In a robot's hip, this part swings about a fore-and-aft roll axis and carries the drive that pitches the leg. 100 a year; one design should serve left and right.

Datum: the point where the roll axis (Y, rear positive) and the pitch axis (X) cross.
- Pitch drive: body 124 mm across up to a step at x = −5, then 100 mm across toward +X. The step has six M5 threads on a 112 circle, at 30 degrees from the Y axis and every 60.
- Roll drive's output: face at y = 77, pilot 36 across and 3 high, two 6 mm dowels on a 50 circle at ±X, 4 proud, and eight M5 screws on the same circle, 28 and 55 degrees from the X axis in each quarter.
- Front support: ball bearing 15 × 28 × 7, from y = −68 to −75, in a fixed plate that begins at −68.
- A light guard hangs below on two M3 screws, on a 114 circle 30 degrees either side of straight down.
- Peak loads: 300 N m in pitch, 180 in roll, 2.6 kN on the front bearing.

The part must tie two drives and a bearing together round a body 124 mm across. A ring does it: 14 mm thick, bored 100 for the drive's slimmer rear, with the drive's step against its face. It is 14 mm wide radially, enough for the M5 heads, which are sunk 5.5 mm.

It is milled from 7075, whose strength lets the ring stay thin. At the back it widens into a 9 mm pad, 66 across, with pilot bore, dowel holes and eight screw holes. The ring's body ends at x = 9, so the heads in front of the pad clear it.

In front a nose passes the drive's body by 2.5 mm and ends in a 15 mm journal. Where the journal begins, the load is 3.5 mm away: 2,600 × 3.5 / 331 = 27 MPa.

Top and bottom are alike, with four M3 holes for the guard instead of two. Half a turn about the roll axis makes it fit the other leg.

The part in build123d (millimetres):

```python
"""Hip gimbal. A ring round the pitch drive, with a pad for the roll drive and a trunnion in front"""

import math
from contextlib import contextmanager
from dataclasses import dataclass
from build123d import *

K5 = 0.008
LEAD = 0.5  # lead-in chamfer
CLEAR = {2: 2.2, 2.5: 2.9, 3: 3.4, 4: 4.5, 5: 5.5, 6: 6.6, 8: 9}
COUNTERBORE = {3: 6, 4: 8, 5: 9.5, 6: 11}
CENTRE = [(0, 0)]
X, Y, Z = Vector(1, 0, 0), Vector(0, 1, 0), Vector(0, 0, 1)
SPIGOT = 1.5  # pilots between housing, end shield and cover
PILOT_H = 3
ROTOR_BEARING_W = 5
SHIELD_T = 7.5
COVER_H = 13
SHIELD_BOSS = 2.5  # holds the floating bearing
HEAVY_FRONT = 5  # level of the front of a heavy output ring


@dataclass(frozen=True)
class Motor:
    """What drives of one motor diameter share."""
    name: str
    od: float
    stator_od: float
    winding_od: float
    rotor: tuple  # bore, outside
    bearing: tuple  # name, bore, outside, inner ring's outside
    sun_shank: tuple  # diameter, and the length that is pressed into the rotor shaft
    hub_holes: tuple  # circle and diameter of six holes that lighten the shaft's disc
    screw: float
    screw_circle: float
    screw_angles: tuple
    cover_bore: float
    window: float
    board_d: float
    board_screw: float
    board_circle: float
    board_angles: tuple
    pin_d: float
    pin_circle: float
    pin_angles: tuple  # thermistor, U, V, W, thermistor
    plug_pins: int
    socket_offset: float  # of the two sockets, from the middle of the window
    socket_x: float  # of their first row of pins
    kin: str = ""  # the size whose wave spring and encoder rod it shares


MOTOR_100 = Motor("Leg", od=100, stator_od=88, winding_od=80, rotor=(56, 66), bearing=("6802", 15, 24, 17.9), sun_shank=(10, 16),
                  hub_holes=(36, 14), screw=3, screw_circle=94, screw_angles=(45, 135, 225, 315), cover_bore=88, window=48,
                  board_d=82, board_screw=2.5, board_circle=74, board_angles=(55, 120, 240, 305),
                  pin_d=2, pin_circle=74, pin_angles=(140, 160, 180, 200, 220), plug_pins=12, socket_offset=11.7, socket_x=30)


@dataclass(frozen=True)
class Drive:
    """One size of drive. Its output looks along +Z and its sockets along +X; z = 0 is the front of its cap."""
    name: str
    motor: Motor
    od: float
    bolt: float
    bolt_circle: float
    case_angles: tuple  # screws that close the unit
    mount_angles: tuple  # screws that hold it in its link
    case_screw: float
    engage: float
    bearing: tuple  # crossed roller: bore, outside, width; the reducer has these seats also where a hub takes its place
    seal: tuple  # bore, outside, width
    proud: float  # output flange above the cap
    pilot: float
    out_bolt: float
    out_circle: float
    out_angles: tuple  # two dowels stand at 0 and 180
    dowel: float
    gear_bore: float
    gear_od: float
    lug_d: float
    lug_angles: tuple
    gear_length: float
    sun_d: float
    carrier_t: float
    stages: tuple  # face widths of the second and the first stage
    wall: float
    stack: float
    torque: tuple  # the motor's, rated and peak, N m
    grams: tuple  # stator, rotor, ring gear, carrier, sun, output bearing, heavy ring
    heavy: tuple = ()  # where a link hangs on one ring alone: the heavier crossed roller ring that takes the place of cap and bearing
    retainer: tuple = ()  # side, bore, and half the pitch of its screws
    waist: tuple = ()  # turned into the housing: diameter, and both ends from the housing's front
    planets: int = 3

    clamp_d = property(lambda d: d.heavy[0] + 7)  # of the boss that clamps the heavy ring's inner half
    lip_d = property(lambda d: d.heavy[1] - 10)  # inside what clamps its outer half
    retainer_screws = property(lambda d: [(u * d.retainer[2], v * d.retainer[2]) for u in (-1, 1) for v in (-1, 1)])

    # Levels along the axis, from the front to the back
    bearing_back = property(lambda d: -d.seal[2] - d.bearing[2])
    carrier_face = property(lambda d: -d.seal[2] - SPIGOT)
    cap_back = property(lambda d: d.bearing_back - 1)
    gear_back = property(lambda d: d.cap_back - d.gear_length)
    sun_back = property(lambda d: d.gear_back + 0.5)
    step = property(lambda d: d.gear_back - 9.5)
    wall_back = property(lambda d: d.gear_back - d.wall)
    stack_front = property(lambda d: d.wall_back - 3.5)
    stack_back = property(lambda d: d.stack_front - d.stack)
    shield_front = property(lambda d: d.stack_back - 3.5)
    housing_back = property(lambda d: d.shield_front - SPIGOT)
    magnet_front = property(lambda d: d.shield_front - ROTOR_BEARING_W)
    rear_bearing = property(lambda d: d.magnet_front + SHIELD_BOSS)
    heavy_back = property(lambda d: HEAVY_FRONT - d.heavy[2])
    shield_back = property(lambda d: d.housing_back - SHIELD_T)
    back = property(lambda d: d.shield_back - COVER_H)
    rod_length = property(lambda d: d.carrier_face - 1 - d.magnet_front)
    ratio = property(lambda d: round((1 + d.gear_bore / d.sun_d) ** 2, 1))


SIX_OF_EIGHT = (45, 90, 135, 225, 270, 315)
MEDIUM = Drive("Medium", MOTOR_100, od=100, bolt=5, bolt_circle=88, case_angles=(0, 180), mount_angles=SIX_OF_EIGHT,
               case_screw=16, engage=9, bearing=(60, 76, 8), seal=(65, 73, 4), proud=9, pilot=36,
               out_bolt=5, out_circle=50, out_angles=(28, 55, 125, 152, 208, 235, 305, 332), dowel=6,
               gear_bore=74, gear_od=80, lug_d=8, lug_angles=(22.5, 112.5, 202.5, 292.5), gear_length=19.5, sun_d=20, carrier_t=4,
               stages=(9, 5), wall=6, stack=18, torque=(3, 9.1), grams=(390, 130, 122, 320, 24, 90, 350), heavy=(70, 100, 13),
               waist=(87, 14, 26))
LARGE = Drive("Large", MOTOR_100, od=124, bolt=5, bolt_circle=112, case_angles=tuple(range(30, 360, 60)),
              mount_angles=tuple(range(0, 360, 60)), case_screw=16, engage=9, bearing=(80, 96, 8), seal=(85, 93, 4),
              proud=1, pilot=50, out_bolt=6, out_circle=70, out_angles=SIX_OF_EIGHT, dowel=6,
              gear_bore=97, gear_od=103, lug_d=8, lug_angles=(15, 105, 195, 285), gear_length=21.5, sun_d=25, carrier_t=4,
              stages=(11, 5), wall=6, stack=26, torque=(4.6, 14), grams=(540, 190, 180, 610, 31, 120))
GIMBAL_PAD = (68, 77)  # y
CHEEK_BACK = -68
CHEEK_BEARING = (15, 28, 7)  # 6902
GIMBAL_T, GIMBAL_R, GIMBAL_SINK = 14, 64, 5.5
GUARD_CIRCLE = 114
FORK_IN = 50
PITCH_SEAT = -FORK_IN + LARGE.proud
GIMBAL_X = PITCH_SEAT - LARGE.step
SOCKET_DROOP = -30  # the sockets of both large drives look back and down
AXES = {"x": X, "y": Y, "z": Z}


def at(axis, level):
    """A sketch plane across an axis. Its coordinates are (y, z), (x, z) or (x, y)."""
    return {"x": Plane.YZ.offset(level), "y": Plane.XZ.offset(-level), "z": Plane.XY.offset(level)}[axis]


def spot(axis, level, point):
    return at(axis, level).from_local_coords(point)


def ring(circle, angles, turn=0, centre=(0, 0)):
    """Points on a bolt circle."""
    return [(centre[0] + circle / 2 * math.cos(math.radians(a + turn)),
             centre[1] + circle / 2 * math.sin(math.radians(a + turn))) for a in angles]


def contour(corners, mode=Mode.ADD):
    """Sketches a polygon; a third number rounds that corner."""
    face = Face(Wire.make_polygon([c[:2] for c in corners]))
    for u, v, *radius in corners:
        if radius:
            face = face.fillet_2d(radius[0], [face.vertices().sort_by_distance((u, v, 0))[0]])
    add(face, mode=mode)


@contextmanager
def extruded(axis, start, end, mode=Mode.ADD):
    """A sketch, extruded along an axis from one level to another."""
    with BuildSketch(at(axis, start)) as sketch:
        yield sketch
    extrude(sketch.sketch, amount=end - start, dir=AXES[axis], mode=mode)


def rods(axis, start, end, points, d):
    way = AXES[axis] * math.copysign(1, end - start)
    return [Solid.make_cylinder(d / 2, abs(end - start), Plane(spot(axis, start, p), z_dir=way)) for p in points]


def bosses(axis, start, end, points, d):
    add(rods(axis, start, end, points, d))


def holes(axis, mouth, end, points, d, lead=0):
    """Holes from the level of their mouth to that of their end, with a chamfer if lead is given."""
    add(rods(axis, mouth, end, points, d), mode=Mode.SUBTRACT)
    if lead:
        way = AXES[axis] * math.copysign(1, end - mouth)
        add([Solid.make_cone(d / 2 + lead, d / 2, lead, Plane(spot(axis, mouth, p), z_dir=way)) for p in points], mode=Mode.SUBTRACT)


def counterbored(axis, mouth, seat, end, points, size):
    holes(axis, mouth, end, points, CLEAR[size])
    holes(axis, mouth, seat, points, COUNTERBORE[size])


def out_points(d, turn=0, centre=(0, 0)):
    return ring(d.out_circle, d.out_angles, turn, centre)


def mount_points(d, turn=0, centre=(0, 0)):
    return ring(d.bolt_circle, d.mount_angles, turn, centre)


def guard_points():
    return ring(GUARD_CIRCLE, (60, 120, 240, 300))


outer, pad_r, nose = GIMBAL_X + GIMBAL_T, 33, -LARGE.od / 2 - 2.5
with BuildPart() as part:
    with extruded("x", GIMBAL_X, outer) as sketch:
        Circle(GIMBAL_R)
        contour([(nose - 2, 12), (-55, 32.5), (-55, -32.5), (nose - 2, -12)])
        contour([(40, 49.5), (GIMBAL_PAD[0], pad_r + 0.5), (GIMBAL_PAD[0], -pad_r - 0.5), (40, -49.5)])
    with extruded("y", nose - 2, nose):
        Rectangle(2 * outer, 24)
    bosses("y", *GIMBAL_PAD, CENTRE, 2 * pad_r)
    bosses("y", nose, CHEEK_BACK, CENTRE, CHEEK_BEARING[0] + 2.5)
    bosses("y", CHEEK_BACK, CHEEK_BACK - CHEEK_BEARING[2], CENTRE, CHEEK_BEARING[0] + K5)
    chamfer(part.faces().sort_by(Axis.Y)[0].edges(), LEAD)
    holes("x", GIMBAL_X, outer, CENTRE, MOTOR_100.od, LEAD)
    counterbored("x", outer, outer - GIMBAL_SINK, GIMBAL_X, mount_points(LARGE, SOCKET_DROOP), LARGE.bolt)
    holes("x", outer, GIMBAL_X, guard_points(), 3)
    holes("y", GIMBAL_PAD[1], GIMBAL_PAD[1] - PILOT_H - 0.5, CENTRE, MEDIUM.pilot, LEAD)
    holes("y", GIMBAL_PAD[1], GIMBAL_PAD[0], ring(MEDIUM.out_circle, (0, 180)), MEDIUM.dowel, 0.3)
    holes("y", *GIMBAL_PAD, out_points(MEDIUM), CLEAR[MEDIUM.out_bolt])

result = part.part
```
